If its control fails, a robot's turret must be stopped by a piece that hangs from its underside and meets a fixed lug. Depths are measured down from that underside.

- Socket in the turret: reamed Ø24, 26 deep, at 124 mm from the turning axis.
- A reducer flange of 111 mm radius lies beside it, down to 20.
- Lug: its top is at 31, the floor round it at 69, and a rib that the piece passes at 63.
- A bought polyurethane sleeve, 32 × 24 × 24 long, is glued on and softens the contact.
- The drive's peak torque of 1,225 N m must leave no bend.
- A runaway brings about 340 J. The piece may then be spent, but it must not break off, and must be replaceable.
- 200 a year; dry, dusty room.

The piece should yield before anything dearer does, so it is plain C45 bar, turned, blackened and not hardened. A hardened pin could snap.

It stands out 58 mm, which leaves 5 mm over the rib. The sleeve sits near its end, with its middle at 45 mm. Peak torque gives 1,225 / 0.124 = 9.9 kN there, and 9,900 × 45 / (π × 24³ / 32) = 330 MPa at the socket's mouth. The bar must be ordered with a yield above that. At 390 MPa it bends fully at 390 × 24³ / 6 / 45 = 20 kN, and some 17 mm of travel then takes the 340 J.

The shank is Ø24.04 over its whole length, 0.04 tight in the socket, so it needs no thread or head. The socket is blind, and grips with some 30 kN. To replace a bent pin, the turret is lifted off and the pin is sawn flush, drilled through and tapped M12; a class 12.9 screw, run against the socket's floor, then jacks it out. A 1 mm chamfer at each end leads it into the socket and the sleeve.

The part in CadQuery (millimetres):

```python
"""J1 stop pin, drawn upside down: z = 0 is the turret's underside, and +z points down."""

import cadquery as cq

STOP1_D = 24
STOP1_SOCKET = 26
STOP1_OUT = 58
STOP1_PIN = [(0, -STOP1_SOCKET), (STOP1_D / 2 - 1, -STOP1_SOCKET), (STOP1_D / 2 + 0.02, 1 - STOP1_SOCKET), (STOP1_D / 2 + 0.02, STOP1_OUT - 1), (STOP1_D / 2 - 1, STOP1_OUT), (0, STOP1_OUT)]

result = cq.Workplane("XZ").polyline(STOP1_PIN).close().revolve(360, (0, 0), (0, 1))
```
